- Air in a blade server must go between the memory modules, not over them. This part closes the way over them, in the gap between the front and rear banks. It lifts out by hand once the cover is off.
- Datum: 0.2 mm behind the front edge of the front notches (x rearward), the blade's middle (y), the seats' floor (z up).
- Walls: 1 mm thick, inner faces at y ±95 mm. Notches from x −0.2 to 10.2 and 44.8 to 55.2 mm, open at the top.
- Cover: underside at z 2.9 mm; it closes last.
- Modules: tops at z −5.9 mm, rows from y ±50.5 to ±87 mm. The front bank's modules end at x 15.2 mm, the rear bank's begin at 34.8 mm.
- Heat sinks: tops at z 1.6 mm, y ±43.2 mm; free between x 6.5 and 40 mm. Air must still pass from one to the other.
- Air up to 55 °C; only air pressure loads it.
- 100,000 a year.

The load is small, so a thin PC-ABS moulding is enough: a 1.6 mm roof with four 10 mm tabs that drop into the wall notches. No screws are needed, because the cover lies just above.

Over the memory, a curtain 12 mm deep hangs from the roof on each side. It stands between the module ends, at x 21 to 22 mm, and reaches 6 mm below their tops. Air that runs over the front bank meets it and has to turn down. Above, a hollow rib rises to 0.1 mm under the cover and closes the slit there.

The sinks reach as high as the roof, so the part narrows to an 18.5 mm bridge where it crosses between them, and the wings begin 46 mm from the middle. The bridge has no curtain, which leaves the way from sink to sink open. It also has two U-shaped slots.

The model, in CadQuery:

```python
"""Shroud. The underside of its roof is z = 0; the brief's datum lies at x = 227."""

import cadquery as cq

HALF = 96
WIDTH = 50
SHEET = 1.0
THIN = 0.76
INNER = HALF - SHEET
COVER_Z = WIDTH - THIN
SHROUD_X, SHROUD_Z, SHROUD_TAB = (227, 282), 46.3, 10
WALL = 1.6


def mirrored(corners):
    """The whole outline from its half on +Y."""
    return [*corners, *[(x, -y) for x, y in reversed(corners)]]


(front, rear), bridge = SHROUD_X, (247.5, 266)
middle, length = sum(bridge) / 2, bridge[1] - bridge[0]
half = [(bridge[0], 46), (front, 64), (front, HALF), (front + SHROUD_TAB, HALF), (front + SHROUD_TAB, INNER - 0.3),
        (rear - SHROUD_TAB, INNER - 0.3), (rear - SHROUD_TAB, HALF), (rear, HALF), (rear, 46), (bridge[1], 46)]

roof = cq.Workplane("XY").polyline(mirrored(half)).close().extrude(WALL)

# Raised rib across bridge and wings, hollow underneath
raised = (
    cq.Workplane("XY", origin=(middle, 0, WALL))
    .rect(length, 2 * 90)
    .extrude(COVER_Z - SHROUD_Z - 0.1 - WALL, taper=30)
)
hollow = (
    cq.Workplane("XY", origin=(middle, 0, 0))
    .rect(length - 2 * 2, 2 * 88)
    .extrude(1.2, taper=30)
)

# Curtains hanging from the wings, in line with the bridge's front edge
ribs = (
    cq.Workplane("XY")
    .pushPoints([(bridge[0] + 0.9, s * 69) for s in (-1, 1)])
    .rect(1.4, 48)
    .extrude(-12, taper=0.6)
)

# U-shaped slots, each around a tongue
tongues = (
    cq.Workplane("XY")
    .pushPoints([(259, s * 19) for s in (-1, 1)])
    .slot2D(14, 3.4, 90)
    .extrude(4)
)
slots = (
    cq.Workplane("XY")
    .pushPoints([(259, s * 21) for s in (-1, 1)])
    .slot2D(13, 6.4, 90)
    .extrude(4)
    .cut(tongues)
)

result = roof.union(raised).cut(hollow).union(ribs).cut(slots)
```
